A flying test vehicle stands on sprung feet under a sandwich deck, whose aluminium honeycomb core (5052 foil, 3.2 mm cells, 72 kg/m³) is 15 mm thick between 0.5 mm skins. This piece sits in the core at a deck corner and takes one end of a foot. Measured inward (x, y) from the outer corner of the two upright frames on the deck, the foot's M6 screws come from below at (50, 49) and (90, 49), and the frames' M5 screws from above at (94, 6) and (6, 77). The frames are 20 mm deep and follow both outer edges. The hardest landing pushes up with 3,050 N on an 80 × 36 mm pad centred at (70, 49). Other fixings start 135 mm in along x and 100 mm along y. Six are needed a year, three of them for mirrored corners.

Spread evenly, the landing puts 1.06 MPa on the pad, which bare honeycomb would bear. But the foot's end rocks, which gathers the load on the pad's edge and can crush the core there, and honeycomb holds no thread, so the load has to go through solid metal into the frames. I make the piece 115 × 87 mm, flush with the frames' outer corner. It then reaches under both frames and takes a screw from each. Even if the core carried everything along the two inner edges, 3,050 N over about 193 × 15 mm is 1.05 MPa on average. This core is good for about 1.15 MPa in its weaker direction, so that alone would leave little to spare, but the frames take part of it.

It is laser-cut from 15 mm 6061-T6 plate, the core's own thickness, so it bonds to both skins. The inner corner has a 20 mm radius and the others 3 mm. All four threads are tapped right through. Turned over, the same block fits the mirrored corner, so there is one drawing for all six.

The model, in CadQuery:

```python
"""Foot block. Fills the corner of the deck, from a foot's end to under both frames, and is screwed to each. In the hardest landing the core beside it bears at most 1.05 MPa of shear, on average along the two inner edges.

The origin is the frames' outer corner, on the block's underside. Inward is -x and -y, so a screw 50 and 49 mm in is at (-50, -49)."""

import cadquery as cq

M5 = (5, 0.8)
M6 = (6, 1)
CORE_T = 15
FOOT_BLOCK = (115, 87)
FOOT_BLOCK_R = (20, 3)
FRAME_T, FRAME_V = 20, 237  # depth, and the outer face
SIDE_U0, SIDE_U1 = 142, 690
SIDE_U = (SIDE_U0 + SIDE_U1) / 2
BOLT_DEPTH = 14  # bolt line, from the back of a frame
BOLT_V, BOLT_U = FRAME_V - FRAME_T + BOLT_DEPTH, SIDE_U1 + BOLT_DEPTH
RAIL_BOLTS = [100 * k for k in range(-2, 3)]
SILL_BOLTS = [80 * k for k in range(-2, 3)]
FOOT_U = 640
FOOT_BOLT = (20, 188)

RAIL_SPOTS = [(SIDE_U + du, BOLT_V) for du in RAIL_BOLTS]
SILL_SPOTS = [(BOLT_U, v) for v in SILL_BOLTS]
FOOT_SPOTS = [(FOOT_U + du, FOOT_BOLT[1]) for du in (FOOT_BOLT[0], -FOOT_BOLT[0])]
CORNER_U = SIDE_U1 + FRAME_T
CORNER_SPOTS = [(u, v) for u, v in RAIL_SPOTS + SILL_SPOTS if u > CORNER_U - FOOT_BLOCK[0] and v > FRAME_V - FOOT_BLOCK[1]]  # frame screws that go into the foot blocks


def block_spots(spots):
    return [(u - CORNER_U, v - FRAME_V) for u, v in spots]


block = (
    cq.Workplane("XY")
    .box(*FOOT_BLOCK, CORE_T, centered=False)
    .translate((-FOOT_BLOCK[0], -FOOT_BLOCK[1], 0))
    .edges("|Z and (>X or >Y)")
    .fillet(FOOT_BLOCK_R[1])
    .edges("|Z and <X and <Y")
    .fillet(FOOT_BLOCK_R[0])
)

# the threads run right through
for size, spots in ((M6, FOOT_SPOTS), (M5, CORNER_SPOTS)):
    block = (
        block.faces(">Z")
        .workplane(origin=(0, 0, 0))
        .pushPoints(block_spots(spots))
        .hole(size[0])
    )

result = block
```
